A polyethylene steering fin slides over a 25 mm stainless shaft. Four of these pieces, two from each flank, must hold it there and make it turn with the shaft, under water.

Measured from the shaft's axis:
- Shaft: round flats, 16.4 mm across, 10.5 mm out on both sides, each with an M6 thread in its middle.
- Fin: 16 mm cross holes in line with the flats. The fin's surface lies at least 21 mm out, and nothing may stand proud of it.
- Screw: M6 × 20, countersunk. Screws from both sides share one thread 21 mm long and must not meet.
- Torque: 50 Nm peak, shared by the four.
- The fin must come off with a hex key.
- 96 a year.

Polyethylene is soft, so the torque has to reach it over a wide face rather than through a screw's shank. The dog is a short round plug, 15.9 mm across and 10 mm long, that fills the fin's cross hole.

It touches the fin from the shaft's surface at 12.5 mm out to its own end at 20.5 mm. Each of the four takes 50 / (4 × 0.0165) = 760 N, which is 760 / (15.9 × 8) = 6 MPa. Polyethylene yields at about 25 MPa.

The 6.8 mm bore is countersunk, so the screw's head stays inside the plug, below the fin's surface. With 10 mm of dog under the head, each screw enters the shaft by 10 mm, and the two leave 1 mm between them. The plug is turned from 316 bar, the same metal as the shaft. A 0.6 mm chamfer leads it into the hole.

The bore is tapped M8, so that the dog can be drawn out. With its screw gone it still reaches 2 mm into the shaft, from 12.5 to 10.5 mm out, and so holds the fin, while its outer end lies below the fin's surface and a plain bore would leave nothing to grip. The M6 screw passes freely through the thread, and an M8 cap screw, turned four turns into the dog with a hex key, pulls it out. A sixth turn would press it against the mouth of the shaft's own thread.

The part in FreeCAD (millimetres):

```python
"""Fin dog. Screwed to flats of the shaft from either flank, the dogs hold and turn the fin.

z = 0 is the dog's outer end, 20.5 mm from the shaft's axis, and z points away from the shaft.
"""

import FreeCAD as App
import Part
from FreeCAD import Vector

DOG_D = 16
DOG_L = 10
DOG_BORE = 6.8  # tapped M8 right through: the M6 screw passes, and an M8 screw draws the dog out
SUNK_HEAD = 2.24  # ISO 10642, times the thread

bore_r = DOG_BORE / 2
dog_r = (DOG_D - 0.1) / 2
sink_r = 6 * SUNK_HEAD / 2

# (radius, z) points
FIN_DOG = [
    (bore_r, -DOG_L),
    (dog_r - 0.6, -DOG_L),
    (dog_r, -DOG_L + 0.6),
    (dog_r, -0.3),
    (dog_r - 0.3, 0),
    (sink_r, 0),
    (bore_r, bore_r - sink_r),
]

points = [Vector(r, 0, z) for r, z in FIN_DOG]
half_section = Part.Face(Part.makePolygon(points + points[:1]))

result = half_section.revolve(Vector(0, 0, 0), Vector(0, 0, 1), 360)
Part.show(result)
```
